A hexacopter looks ahead with a depth camera that stands on its lower deck, and this part holds the camera by its back. The camera is 90 mm wide, 25 mm high and weighs 72 g. Its back is upright and has two M3 threads, 5 mm deep and 45 mm apart, 24 mm above the deck. Between them sits a USB-C plug, 12 by 6 mm, which must go in with the camera mounted. The 3 mm deck has two 3.4 mm holes, also 45 mm apart, 13 mm behind the camera's back, and can be reached from below. The camera must not nod with the rotors' vibration; at 2 g it weighs 1.4 N. The yearly need is two.

Stiffness matters more here than strength: 1.4 N at 24 mm height bends a wall 56 mm wide and 4 mm thick with only 0.2 MPa. I make an angle in printed PA12, with a 3 mm fillet in the inner corner where the wall would nod.

The wall is 32 mm high, 8 mm above the camera's screws. At 4 mm thick it leaves an M3 x 8 screw 4 mm of grip in the camera's 5 mm thread, so the screw cannot bottom. A round-ended slot of 16 by 9 mm lets the plug through, with 1.5 mm above and below it and 0.6 mm at its corners.

The foot is 20 mm deep and 8 mm thick. That gives room for heat-set inserts in holes 6 mm deep, with 2 mm of nylon over them. Screws come up through the deck, so the space behind the camera stays free for the driver and the cable.

The part in CadQuery (millimetres):

```python
"""Stereo bracket. The origin lies on the deck, under the camera's back."""

import cadquery as cq

CLEAR = {2: 2.4, 3: 3.4, 4: 4.5}  # clearance holes
INSERT_D = 4
INSERT_HOLE_L = 6
STEREO_H = 24
STEREO_BOLT = 22.5
STAND, STAND_WALL, STAND_BOLT_Y = (56, 20, 8), 4, 13
UP = (True, False, False)
SIDES = (-1, 1)


def blind_holes(body, points, d, depth, z=0):
    """Holes that run up from z, in the open part."""
    holes = cq.Workplane("XY", origin=(0, 0, z)).pushPoints(points).circle(d / 2).extrude(depth)
    return body.cut(holes)


bracket = (
    cq.Workplane("XY")
    .box(*STAND, centered=UP)
    .union(cq.Workplane("XY").box(STAND[0], STAND_WALL, STEREO_H + 8, centered=UP))
)
bracket = bracket.edges("|Y and >Z").fillet(4)
bracket = (
    bracket.edges("|X")
    .edges(cq.selectors.NearestToPointSelector((0, STAND_WALL, STAND[2])))
    .fillet(3)
)
bracket = bracket.cut(
    cq.Workplane("XZ")
    .pushPoints([(s * STEREO_BOLT, STEREO_H) for s in SIDES])
    .circle(CLEAR[3] / 2)
    .pushPoints([(0, STEREO_H)])
    .slot2D(16, 9)
    .extrude(-STAND_WALL)
)
bracket = blind_holes(bracket, [(s * STEREO_BOLT, STAND_BOLT_Y) for s in SIDES], INSERT_D, INSERT_HOLE_L)

result = bracket
```
